Ten a year of an outdoor housing for a trailer's controller, hosed down and rained on. Positions are from the middle of its back, seen from the front. Two M5 screws come from behind through a 3 mm plate, at 60 mm left and right, and reach in 7 mm. The board measures 118 × 112 mm, with its centre 10 mm up, and has M3 screws at its corners (±54, ±51 from its own centre) and at (0, -33). Six M12 cable glands, with nuts 15 mm across flats, go through the lower side, and one M12 antenna stud goes through the top, 39 mm left. A lid closes the front with four M4 screws at ±67, ±70. Water must not get in past any screw.

At ten a year a mould makes no sense, so I print the box in PA12 powder, which needs no supports under its bosses. Paint then seals the slightly porous surface.

The outside is 150 × 156 × 30 mm, with 4 mm sides and a 3 mm back. Heat-set inserts take all the screws, because threads in nylon wear out. The M5 bosses are 10.5 mm high and their holes 8.5 mm deep, so 2 mm stays closed behind each screw. The board stands on five 13 mm bosses and clears them by 2.5 mm.

The glands sit 20 mm apart, which lets their nuts turn, and all point down so that drips run off the leads. The outermost nuts just pass the 14 mm corner posts. Those posts carry the lid's inserts and also widen the sealing face round each screw.

The model, in CadQuery:

```python
"""Control box."""

import cadquery as cq

SIDES = (-1, 1)  # left, right
BOX_W = 150
BOX_H = 156
BOX_D = 30
BOX_WALL = 4
BOX_R = 8
BOX_FIXING = 120
LID_SCREWS = (134, 140)
LID_POST_D = 14
LID_WALL = 3
GLANDS_X, GLAND_Z, GLAND_HOLE, ANTENNA_X = (-50, -30, -10, 10, 30, 50), 16, 12.4, -39
BOARD_Y = 10
BOARD_Z = 13
BOARD_HOLES = [(-54, -51), (54, -51), (0, -33), (-54, 51), (54, 51)]
INSERTS = {3: 5, 4: 8, 5: 7}  # thread: length


def box_room():
    """The room in the controller's box, which leaves a post in each corner."""
    posts = (
        cq.Workplane("XY", origin=(0, 0, LID_WALL))
        .rarray(*LID_SCREWS, 2, 2)
        .rect(LID_POST_D, LID_POST_D)
        .extrude(BOX_D - LID_WALL)
    )
    return (
        cq.Workplane("XY", origin=(0, 0, LID_WALL))
        .rect(BOX_W - 2 * BOX_WALL, BOX_H - 2 * BOX_WALL)
        .extrude(BOX_D - LID_WALL)
        .cut(posts)
        .edges("|Z")
        .fillet(3)
    )


floor = cq.Workplane("XY")
top = cq.Workplane("XY", origin=(0, 0, BOX_D))
board = cq.Workplane("XY", origin=(0, BOARD_Y, BOARD_Z))
front = cq.Workplane("XZ", origin=(0, -BOX_H / 2, GLAND_Z))
rear = cq.Workplane("XZ", origin=(0, BOX_H / 2, GLAND_Z))
fixings = [(s * BOX_FIXING / 2, 0) for s in SIDES]

box = (
    cq.Workplane("XY")
    .rect(BOX_W, BOX_H)
    .extrude(BOX_D)
    .edges("|Z")
    .fillet(BOX_R)
    .cut(box_room())
)
box = (
    box.copyWorkplane(board)
    .pushPoints(BOARD_HOLES)
    .circle(8 / 2)
    .extrude(-BOARD_Z)
    .copyWorkplane(board)
    .pushPoints(BOARD_HOLES)
    .hole(4, INSERTS[3] + 2)
)
box = (
    box.copyWorkplane(floor)
    .pushPoints(fixings)
    .circle(13 / 2)
    .extrude(INSERTS[5] + 3.5)
    .copyWorkplane(floor)
    .pushPoints(fixings)
    .circle(6 / 2)
    .cutBlind(INSERTS[5] + 1.5)
)
box = box.copyWorkplane(top).rarray(*LID_SCREWS, 2, 2).hole(5, INSERTS[4] + 2)
box = (
    box.copyWorkplane(front)
    .pushPoints([(x, 0) for x in GLANDS_X])
    .circle(GLAND_HOLE / 2)
    .cutBlind(-2 * BOX_WALL)
    .copyWorkplane(rear)
    .pushPoints([(ANTENNA_X, 0)])
    .circle(GLAND_HOLE / 2)
    .cutBlind(2 * BOX_WALL)
)

result = box
```
